Ice splinters settle on the rails of a hail tester. Something at each end of the moving carriage must push them off before they get under it.

Datum: the rail profile's centre; heights are upward from there.

- Rail: 60 mm wide, anodised aluminium, its top rim at 30 mm. A belt runs below the rim.
- Carriage end: an upside-down U, 108 mm wide, with its top at 45.6 mm and its cheeks reaching down to 10 mm. It has M4 threads 43 mm to each side, at heights 17 and 38 mm.
- At one end of the travel, two rubber-like bumpers of 12 mm diameter, 17 mm to each side at height 39 mm, strike the part there. The carriage stands behind and takes the force. At the carriage's other end a belt clamp, 41 mm wide and with its top at 45.6 mm, stands 5 mm off the carriage; the part fills this gap and passes on the force of the stop there.
- It may touch the rail now and then and must not scratch it.
- Speed 200 mm/s; wet and near freezing.
- 120 a year.

Pushing ice off a rim takes an edge that runs close to it, not a lip that rubs. I cut an upside-down U from 5 mm acetal sheet. It has 0.5 mm of air over the rim and at each side, so it adds no drag; if it does touch, acetal slides on the anodised rail without marking it. It takes up hardly any water.

The outline follows the carriage's end: 108 mm wide, from 10 up to 45.6 mm. Above the rim that leaves a bridge 15 mm high. The bumpers reach from 33 to 45 mm, so they land wholly on it and squeeze it against the carriage.

Four 4.5 mm holes take the M4 screws, with a little play to centre the gap. The part is flat, so laser cutting makes it complete.

The part in CadQuery (millimetres):

```python
"""Wiper, drawn lying flat: x runs across the rail and y upward, both from the rail's centre; z = 0 lies against the carriage's end."""

import cadquery as cq

MEDIUM = 6.35
SLAB = 12.7
CLEAR = {3: 3.4, 4: 4.5, 5: 5.5, 6: 6.6, 8: 9}
RAIL = 60
BELT_T = 1.6
PULLEY_R = 24.9
BELT_TOP = PULLEY_R + BELT_T
CARRIAGE_Z = BELT_TOP + MEDIUM
CARRIAGE_TOP = CARRIAGE_Z + SLAB
Y_CARRIAGE_W = 108
CHEEK_LOW = 10
WIPER_T, WIPER_SCREWS = 5, [(y, z) for y in (-43, 43) for z in (17, 38)]

rail_gap = (
    cq.Workplane("XY")
    .box(RAIL + 1, RAIL / 2 + 0.5, WIPER_T, centered=(True, False, False))
    .edges("|Z")
    .edges(">Y")
    .fillet(1)
)

result = (
    cq.Workplane("XY", origin=(0, CHEEK_LOW, 0))
    .box(Y_CARRIAGE_W, CARRIAGE_TOP - CHEEK_LOW, WIPER_T, centered=(True, False, False))
    .edges("|Z")
    .fillet(3)
    .cut(rail_gap)
    .faces(">Z")
    .workplane(origin=(0, 0, 0))
    .pushPoints(WIPER_SCREWS)
    .hole(CLEAR[4])
)
```
